- One port of a vacuum gate valve, and also the seat that its gate closes on.
- Datum: the outer face of the valve's case, a 304 wall 2.5 mm thick with a 51 mm hole.
- The port face lies 13 mm outside the datum. It is CF40: bore 38.1, gasket recess 48.3, knife tip on 41.9 and 0.65 below the face, flank 20°, six 1/4-28 threads on 58.7 mm.
- The seat lies flush with the case's inner face, 2.5 mm inside the datum.
- A rubber ring with a 42 mm middle line and 2.5 mm cord presses there with up to 640 N. It sits in a 47 mm disc that stops 0.2 mm short.
- The flange is welded to the case from the vacuum side.
- Helium must reach the gasket from outside.
- The lathe has no face-grooving tool. Yearly need: 400.

The difficulty is a flat seat in a piece that gets welded a few millimetres away. I make the spigot 50.9 mm across, so the weld lies outside the 47 mm gate. Its rim is 0.5 mm below the seat, which keeps the bead out of the gate's way.

A groove milled from 46 to 49 mm, 1.5 mm below the seat, separates the seat from the weld's pull. The remaining seat runs from a 0.3 mm chamfer at the bore out to 46 mm, well to both sides of the ring's 42 mm line. It is finished to Ra 0.8.

The flange is turned from 304, like the case. The knife's 20° flank is turned. The relief beside it has a 0.75 mm root radius so that it can be milled in circles, without a face-grooving tool. Two slots, 1.5 mm wide and 1.2 mm deep, lead helium from the rim to the gasket.

The part in build123d (millimetres):

```python
"""Seat flange. z = 0 is the port face and z points out of the valve; the case's outer face is at z = -13, the seat at z = -15.5."""

from math import radians, tan
from build123d import *

EDGE = 0.3
SIDE = 0.1
CASE_WALL = 2.5
BORE = 38.1
SPIGOT_D, SEAT_SPIGOT, WELD_SINK = 41, 51, 0.5            # case's hole for the valve's other port, and for this one; the welded rim's depth below the seat
SEAT_D, MOAT = 46, 1.5                                    # a groove round the seat keeps the weld's pull from it
CF_D, CF_T, CF_EDGE = 69.6, 13, 0.5
CF_WALL, CF_FLOOR = 48.3, 1.2                             # gasket recess
CF_TIP, CF_TIP_DEEP, CF_FLANK, CF_INNER = 41.9, 0.65, 20, 0.1      # knife edge
CF_ROOT_R = 0.75                                          # between flank and wall
CF_CIRCLE = 58.7
CF_BOLT = 6.35
CF_SLOT_W, CF_SLOT_DEEP = 1.5, 1.2
CF_HOLES = list(PolarLocations(CF_CIRCLE / 2, 6, 30))
CUT = Mode.SUBTRACT


def disc(d, z0, z1, mode=Mode.ADD):
    """A round boss, or a bore, from z0 to z1."""
    with Locations((0, 0, (z0 + z1) / 2)):
        Cylinder(d / 2, abs(z1 - z0), mode=mode)


def rims(piece, *circles):
    """The round edges of these (diameter, z)."""
    return [e for e in piece.edges().filter_by(GeomType.CIRCLE) for d, z in circles
            if abs(2 * e.radius - d) < 0.01 and abs(e.arc_center.Z - z) < 0.01]


def plan(corners):
    """A face from corners (x, y, radius)."""
    with BuildSketch() as s:
        Polygon(*[(x, y) for x, y, _ in corners], align=None)
        for x, y, r in corners:
            if r:
                fillet(s.vertices().sort_by_distance((x, y, 0))[0], r)
    return s.sketch


KNIFE = [(0, 0, 0), (0, -CF_FLOOR, 0), (CF_TIP / 2 - CF_INNER, -CF_FLOOR, 0), (CF_TIP / 2, -CF_TIP_DEEP, 0),
         (CF_WALL / 2, -CF_TIP_DEEP - (CF_WALL - CF_TIP) / 2 * tan(radians(CF_FLANK)), CF_ROOT_R), (CF_WALL / 2, 0, 0)]


def make_port_flange(spigot=SPIGOT_D):
    with BuildPart() as p:
        disc(CF_D, -CF_T, 0)
        disc(spigot - SIDE, WELD_SINK - CF_T - CASE_WALL, -CF_T)
        Hole(BORE / 2)
        chamfer(rims(p, (CF_D, 0), (CF_D, -CF_T)), CF_EDGE)
        with BuildSketch(Plane.XZ):
            add(plan(KNIFE))
        revolve(mode=CUT)
        with Locations(CF_HOLES):
            Hole(CF_BOLT / 2)
        with BuildSketch():                                  # leak-test grooves
            with PolarLocations((CF_D + CF_WALL) / 4, 2):
                SlotCenterToCenter((CF_D - CF_WALL) / 2, CF_SLOT_W)
        extrude(amount=-CF_SLOT_DEEP, mode=CUT)
    return p.part


seat = -CF_T - CASE_WALL
with BuildPart() as p:
    add(make_port_flange(SEAT_SPIGOT))
    disc(SEAT_D + 2 * MOAT, seat, seat + MOAT, CUT)
    disc(SEAT_D, seat, -CF_T)
    Hole(BORE / 2)
    chamfer(rims(p, (BORE, seat)), EDGE)

result = p.part
```
